The underside of our test table's iron base has a 340 mm round opening, and we need a cover for it. It keeps dust and fingers out of the motor and comes off for service while the table stands on its feet.

The joint face is 80 mm above the floor and has six M5 threads, equally spaced at radius 180. Three M16 foot stems pass that level at radius 237, 120° apart, and the cover has to slide out sideways between two of them. A table that is to run a payload out of balance is also anchored to the floor, by M12 bolts through three holes at the same radius, midway between the stems. Inside, the end of a slip ring stops only 2 mm above the joint face. The cover carries nothing but itself. Dry indoor air; 30 a year.

With 2 mm of room above the joint, the cover has to be flat, so it is a plain laser-cut disc of 3 mm S235, painted. Its rim is broken by 0.3 mm on the mill, since hands meet it at each service; the program draws it square.

Its diameter lies between two limits. It must reach past the screws at radius 180, and it must pass the stems. These stand 237 × √3 = 410 mm apart, or 394 mm between their threads. At 376 mm the disc leaves 8 mm from each screw's centre to the rim and about 9 mm at each stem.

On an anchored table a bolt stands in the middle of each way out, and the disc can't pass it. One bolt must come out for service, so the anchors have to be threaded sockets set in the floor, with bolts that unscrew upwards. The bolt goes back before the table runs.

Held at its screws, the 2.6 kg disc sags about 0.03 mm, so it needs no stiffening. The six holes are 5.5 mm, plain clearance for M5.

CAD program (build123d, mm):

```python
"""Bottom cover."""

import math
from dataclasses import dataclass
from build123d import *

PITCH = {3: 0.5, 4: 0.7, 5: 0.8, 6: 1.0, 8: 1.25, 10: 1.5, 16: 2.0}
CLEARANCE = {3: 3.4, 4: 4.5, 5: 5.5, 6: 6.6, 8: 9.0, 10: 11.0}
COUNTERBORE = {3: 6.5, 4: 8.0, 5: 9.5, 6: 11.0, 8: 14.5, 10: 18.0}
SINK = 2.24  # head of an ISO 10642 screw, in diameters
CAP = "ISO4762"
FLUSH = "ISO10642"
HERE = Location()
FLIP = Rot(180, 0, 0)
BELOW = (Align.CENTER, Align.CENTER, Align.MAX)


@dataclass(frozen=True, eq=False)
class Screws:
    """A set of screws across one joint face, whose +z points to their heads."""
    m: int
    length: float
    grip: float  # from the joint face up to the head's seat
    face: Location
    places: list
    kind: str = CAP
    sunk: float = 0  # depth of the counterbore
    through: float = 0  # thickness of the tapped piece, where it is tapped right through

    @property
    def tapped(self):
        return self.length - self.grip + 2 * PITCH[self.m]

    @property
    def drilled(self):
        return self.tapped + 2 * PITCH[self.m]

    def spots(self, frame=HERE, lift=0):
        return [frame * self.face * Pos(x, y, lift) for x, y in self.places]


def polar(radius, angle):
    return radius * math.cos(math.radians(angle)), radius * math.sin(math.radians(angle))


def circle(radius, count, start=0):
    return [polar(radius, start + k * 360 / count) for k in range(count)]


def up(z):
    return Pos(0, 0, z)


def down(z):
    return Pos(0, 0, z) * FLIP


LEAD_IN = 0.5
FLANGE_Z = 80
BOTTOM_D, BOTTOM_T = 376, 3  # slides out between the feet
BOTTOM_SCREWS = Screws(5, 12, BOTTOM_T, down(FLANGE_Z), circle(180, 6))


def outline(*points, edge=LEAD_IN):
    """The half section of a round piece from its corners (diameter, z[, chamfer]). Outside corners get a lead-in."""
    spots = [Vector(p[0] / 2, p[1]) for p in points]
    turning = sum(a.cross(b).Z for a, b in zip(spots, spots[1:] + spots[:1]))
    broken = []
    for k, (spot, point) in enumerate(zip(spots, points)):
        back, on = (spots[k - 1] - spot).normalized(), (spots[(k + 1) % len(spots)] - spot).normalized()
        outside = on.cross(back).Z * turning > 0 and spot.X > 0 and abs(on.dot(back)) < 0.1
        size = point[2] if len(point) > 2 else edge * outside
        broken += [spot + back * size, spot + on * size] if size else [spot]
    with BuildSketch(Plane.XZ) as half:
        Polygon(*broken, align=None)
    return half.sketch


def bore(spots, *steps, point=False):
    """Cuts a stepped hole at each spot. steps: (diameter, from, to), from the top down; point: it ends in the drill's cone."""
    wall = [p for d, top, bottom in steps for p in ((d, top), (d, bottom))]
    tool = revolve(outline((0, wall[0][1]), *wall, (0, wall[-1][1] - point * 0.18 * wall[-1][0]), edge=0), Axis.Z, mode=Mode.PRIVATE)
    with Locations(*spots):
        add(tool, mode=Mode.SUBTRACT)


def clear(screws, *frames, under=0):
    """Clearance holes with their counterbores or countersinks; under: how far they run on below the joint face."""
    spots, hole = [spot for frame in frames or [HERE] for spot in screws.spots(frame)], CLEARANCE[screws.m]
    sink = [(COUNTERBORE[screws.m], screws.grip + screws.sunk, screws.grip)] if screws.sunk else []
    bore(spots, *sink, (hole, screws.grip, -under))
    if screws.kind == FLUSH:
        with Locations(*[spot * up(screws.grip) for spot in spots]):
            Cone(hole / 2, SINK * screws.m / 2, (SINK * screws.m - hole) / 2, align=BELOW, mode=Mode.SUBTRACT)


with BuildPart() as cover:
    with Locations(up(FLANGE_Z)):
        Cylinder(BOTTOM_D / 2, BOTTOM_T, align=BELOW)
    clear(BOTTOM_SCREWS)

result = cover.part
```
